Each end of a gripper's housing has an open T-slot, in which a greased jaw foot slides. It needs a closure against chips that also keeps the foot from leaving the slot when the gripper is taken apart. Measure Y from mid-width and Z from the housing's base.

- End face: 24 mm wide and 20 mm high, edges broken by 0.3 mm.
- Slot: 13.4 mm wide from Z 8.5 to 16.5, with a 10 mm neck above.
- Two M3 threads at Y ±8.5, Z 6.5, for button heads 5.7 mm across.
- The jaw's neck passes out above Z 16.45; its foot, Z 13 to 16.45, stops 1 mm inside the end face.
- No working load. Light dust, 5 to 60 °C.
- 1,200 a year.

A flat plate does the job: 1 mm of 304, laser-cut and tumbled. It needs no coating and no tool.

The upper edge is the one that matters. The plate stands from Z 0.5 to Z 16, so the moving neck clears it by 0.45 mm while 3 mm of the foot's height stays behind it. The slot is covered except for its top 0.5 mm and the neck.

At 23 mm wide the plate stays 0.5 mm inside the housing's sides, so it never touches a plate that the housing is bolted to. The button heads reach Y 11.35, just within its edge. Two 3.4 mm holes take the M3 screws. The corners are rounded to 1 mm.

The part in OpenSCAD (millimetres):

```openscad
// End plate, drawn flat: x is the brief's Y, y is its Z, and z points out of the housing.

$fn = 96;

CLEARANCE_M3 = 3.4;  // ISO 273 hole
PLATE_W = 23;
PLATE_H = 15.5;
PLATE_T = 1;
PLATE_R = 1;
PLATE_Z = 0.5;
END_SCREW_Y = 8.5;
END_SCREW_Z = 6.5;
SIDES = [1, -1];

module rounded_rectangle(w, h, r) {
    offset(r = r)
        offset(delta = -r)
            square([w, h]);
}

module plate() {
    linear_extrude(height = PLATE_T)
        difference() {
            translate([-PLATE_W / 2, PLATE_Z])
                rounded_rectangle(PLATE_W, PLATE_H, PLATE_R);
            for (side = SIDES)
                translate([side * END_SCREW_Y, END_SCREW_Z])
                    circle(d = CLEARANCE_M3);
        }
}

plate();
```
